Folded clothes lie on this panel, up to 200 N of them, in a bedroom drawer. Six go into each dresser, 30,000 a year.

Positions are from the middle of the drawer front's rear face, y to the rear:

- The drawer's side walls have inner faces at x = ±192.5, with grooves 4.4 mm high and 6 mm deep, open at the rear.
- The front has a groove of the same section.
- The back wall is 12 mm thick, centred at y = 391. It stands on the panel, and has 2 mm screw pilots in its lower edge at x = ±64.
- The side walls end at y = 405.
- The panel goes in last, from behind. Nothing may hang more than 12 mm below it.
- It is seen whenever the drawer is open, and should match the pale walls.

The grooves call for 4 mm board with 0.4 mm of play. I use MDF with the walls' pale coat, sawn to 396 × 410.5 mm. That puts 5.5 mm into each groove and leaves 0.5 mm at its floor, so the panel never holds the joints apart. It ends flush with the side walls.

Taken as a strip held only at the sides, it bends at 200 × 385/8 = 9,600 N·mm over about 1,030 mm³, or 9.4 MPa. The front and back support it too, so the real stress is lower. Stiffness is the weaker side: I expect a sag of up to about 7 mm at full load, still to be tested.

Two countersunk 3.4 mm holes at the rear, bored in a jig, let screws go up into the back wall with their heads flush.

The model, in FreeCAD:

```python
"""Narrow drawer bottom, drawn upside down: z = 0 is its underside, where the screw heads lie.

y = 0 is the rear face of the drawer's front.
"""

import FreeCAD as App
import Part
from FreeCAD import Vector

BOARD = 15
WALL = 12
FLOOR = 4
SMALL_SINK = (3.4, 6)
WIDTH = 1543
OVERHANG = 2
INSIDE_X = WIDTH / 2 - OVERHANG - BOARD
NARROW = 430
WIDE = 635
COLUMN_GAP = 4.5
COLUMN_X = (WIDE + NARROW) / 2 + COLUMN_GAP
PARTITION_X = 2 * COLUMN_X - INSIDE_X - BOARD / 2  # centres the outer openings on their fronts
OPENING = INSIDE_X - PARTITION_X - BOARD / 2
SLIDE_SPACE = 13
BOX_L = 405
BACK_Y = 391
BOX_W = OPENING - 2 * SLIDE_SPACE
FLOOR_GRIP = 5.5
FLOOR_SCREWS = (-64, 64)

bottom_w = BOX_W - 2 * (WALL - FLOOR_GRIP)
bottom = Part.makeBox(
    bottom_w,
    BOX_L + FLOOR_GRIP,
    FLOOR,
    Vector(-bottom_w / 2, -FLOOR_GRIP, -FLOOR),
)

hole_r = SMALL_SINK[0] / 2
head_r = SMALL_SINK[1] / 2
sink_depth = head_r - hole_r  # 90 degree countersink
for x in FLOOR_SCREWS:
    hole = Part.makeCylinder(hole_r, FLOOR, Vector(x, BACK_Y, -FLOOR))
    sink = Part.makeCone(hole_r, head_r, sink_depth, Vector(x, BACK_Y, -sink_depth))
    bottom = bottom.cut(hole).cut(sink)

result = bottom
Part.show(result)
```
